Outside a fixed vacuum wall of 79.95 diameter turns a sleeve with 18 bar magnets, 35 x 12 x 5, north and south in turn. That sleeve is your part. It must also return their flux.

From its front end: 440C bearings, 100 outside and 10 wide, sit at 0 to 10 and 50 to 60, with their outer rings turning with the sleeve. The magnets are centred at 30 and should come within about 0.7 of the wall. A pulley of 105 bore slides on from the rear as far as 18.6. Four M5 set screws in it press on the sleeve at 32.1 with up to 10 Nm to pass; people slacken them to turn the pulley, and remove it for service. Flange bolts are fitted just ahead, so nothing may stick out forward.

It is in air, and bakes at 250 °C with magnets and bearings in place. Make it for 150 a year.

Two needs point to 420: it is magnetic, so the sleeve itself closes the flux path, and it grows like 440C, so the bearings stay tight in a bake. Their bores are 99.98, a light press.

The sleeve is turned to 104.95 x 60. Inside, 18 flats are milled 45.7 from the axis, which puts the magnet faces at 40.7, or 0.7 off the wall. The corners between flats have an 11 mm radius. That leaves flats of 12.2 for magnets of 12, so the corners place each magnet sideways, and the cutter gets round corners. Behind the flats the wall is 6.8 thick; at the bearing seats it is 2.5.

A track of 104 diameter, 6 wide, runs round under the set screws. Marks that they raise stay below the outside, so the pulley still turns and slides off.

The model, in build123d:

```python
"""Thimble."""

from build123d import *

OUTSIDE_D = 114
EDGE = 0.3  # broken edges
FIT = 0.05  # slip fits; it comes off the inner piece
TIGHT = 0.02  # M6 bores round the thimble's turning bearing rings
FLANGE_T = 17.4
THIMBLE_BEARING = SEAT_D, THIMBLE_BORE, THIMBLE_BEARING_W, *_ = 80, 100, 10, 5.5, 32
POLES = 18
OUTER_SEAT_R = 45.7
NOSE_AT, NOSE_D, THIMBLE_L = FLANGE_T + 40, 105, 60
CORNER_R = 11  # the round corners between its flats key the magnets
TRACK_D, TRACK_W = 104, 6  # groove under the pulley's set screws
PULLEY_AT = 76
TEETH_W = 27
DRIVE_AT = PULLEY_AT + TEETH_W / 2


def section(points):
    """Half section of a turned piece, from (diameter, z) corners."""
    with BuildSketch(Plane.XZ) as half:
        Polygon(*[(d / 2, z) for d, z in points], align=None)
    return half.sketch


def ring(bore, d, z0, z1, mode=Mode.ADD):
    revolve(section([(bore, z0), (d, z0), (d, z1), (bore, z1)]), Axis.Z, mode=mode)


bore, track = THIMBLE_BORE - TIGHT, DRIVE_AT - NOSE_AT
with BuildPart() as thimble:
    ring(0, NOSE_D - FIT, 0, THIMBLE_L)
    with BuildSketch() as flats:  # one under each magnet
        RegularPolygon(OUTER_SEAT_R, POLES, major_radius=False)
        fillet(flats.vertices(), CORNER_R)
    extrude(amount=THIMBLE_L, mode=Mode.SUBTRACT)
    for z in (0, THIMBLE_L - THIMBLE_BEARING_W):
        ring(0, bore, z, z + THIMBLE_BEARING_W, Mode.SUBTRACT)
    ends = thimble.faces().sort_by(Axis.Z)
    chamfer(ends[0].edges() + ends[-1].edges(), EDGE)
    ring(TRACK_D, OUTSIDE_D, track - TRACK_W / 2, track + TRACK_W / 2, Mode.SUBTRACT)

result = thimble.part
```
